- Lines the camera's opening in the top plate of a jacking robot, and holds a clear pane that keeps dirt off the lens.
- Datum: the opening's axis and the plate's top face.
- Plate: a 220 mm recess, 6 mm deep, around a 182 mm bore, with four M3 threads on a 194 mm circle.
- The lens is 129 mm below the datum with the lift down, and 189 mm with it up.
- The camera must see a code 100 mm square, lying on the plate, at both heights.
- Below the plate, a switch's tongue reaches in to 110 mm from the axis.
- Racks slide over the plate, so nothing may stand proud.
- 300 needed a year, for dry warehouses.

The code's half diagonal is 71 mm, and the view is tightest with the lift up. Then a 100 mm hole, 73 mm below the plate's face, lies 116 mm above the lens. The camera sees 189 x 50 / 116 = 81 mm around the axis, which leaves 10 mm for a rack that stands off centre.

The wall opens from 120 mm at the floor to 164 mm at the mouth over 70 mm. At full lift the mouth limits the view at almost the same angle as the hole, so a wider one would gain nothing.

A round dish at 300 a year suits spinning: one mandrel, 3 mm aluminium 5052, edges of 2 mm radius. The floor leaves a ledge 10 mm wide for a bonded pane. The 214 mm rim lies in the recess with its top 3 mm below the plate's face, and its M3 screws are countersunk.

The part in build123d (millimetres):

```python
"""Funnel. z = 0 is the upper side of its floor, 73 mm below the plate's top face; z points up."""

import math
from functools import cache
from build123d import *

CLEAR = {3: 3.4, 4: 4.5, 5: 5.5, 6: 6.6, 8: 9, 10: 11}  # ISO 273 clearance holes
SUNK = 2.24  # ISO 10642 head, in thread diameters


def polar(r, angle, about=(0, 0)):
    return about[0] + r * math.cos(math.radians(angle)), about[1] + r * math.sin(math.radians(angle))


def circle_of(d, count, start=0):
    return [polar(d / 2, start + 360 * k / count) for k in range(count)]


FUNNEL_T, FUNNEL_RIM, FUNNEL_MOUTH = 3, 214, 164
FUNNEL_FLOOR = 120
FUNNEL_HOLE = 100
FUNNEL_H = 70
FUNNEL_SCREWS = circle_of(194, 4)
SPIN_R = 2  # inside radius of both bends
UP = (Align.CENTER, Align.CENTER, Align.MIN)


def boss(d, z0, z1, points=((0, 0),), mode=Mode.ADD):
    with Locations(*[(x, y, z0) for x, y in points]):
        Cylinder(d / 2, z1 - z0, align=UP, mode=mode)


def holes(d, z0, z1, points=((0, 0),)):
    boss(d, z0, z1, points, Mode.SUBTRACT)


def countersinks(d, top, points=((0, 0),)):
    with Locations(*[(x, y, top - d / 2) for x, y in points]):
        Cone(0, d / 2, d / 2, align=UP, mode=Mode.SUBTRACT)


def rounded(corners, plane=Plane.XY):
    """A polygon of (x, y) or (x, y, radius)."""
    with BuildSketch(plane) as outline:
        with BuildLine():
            Polyline(*[c[:2] for c in corners], close=True)
        make_face()
        for x, y, r in (c for c in corners if len(c) > 2):
            fillet(outline.vertices().sort_by_distance((x, y))[0], r)
    return outline.sketch


def turned(profile):
    """A half section of (radius, z) for revolving about z."""
    return rounded(profile, Plane.XZ)


def spun(hole, floor, mouth, rim, height, t):
    """The half section of a dish whose hollow side has these diameters; its floor is at z = 0."""
    step = t * math.tan(math.atan2(height, (mouth - floor) / 2) / 2)
    return turned([(hole / 2, 0), (floor / 2, 0, SPIN_R), (mouth / 2, height, SPIN_R + t), (rim / 2, height), (rim / 2, height - t),
                   (mouth / 2 + step, height - t, SPIN_R), (floor / 2 + step, -t, SPIN_R + t), (hole / 2, -t)])


def funnel_section():
    return spun(FUNNEL_HOLE, FUNNEL_FLOOR, FUNNEL_MOUTH, FUNNEL_RIM, FUNNEL_H, FUNNEL_T)


@cache
def make_funnel():
    with BuildPart() as funnel:
        revolve(funnel_section(), Axis.Z)
        holes(CLEAR[3], FUNNEL_H - FUNNEL_T, FUNNEL_H, FUNNEL_SCREWS)
        countersinks(3 * SUNK, FUNNEL_H, FUNNEL_SCREWS)
    return funnel.part


result = make_funnel()
```
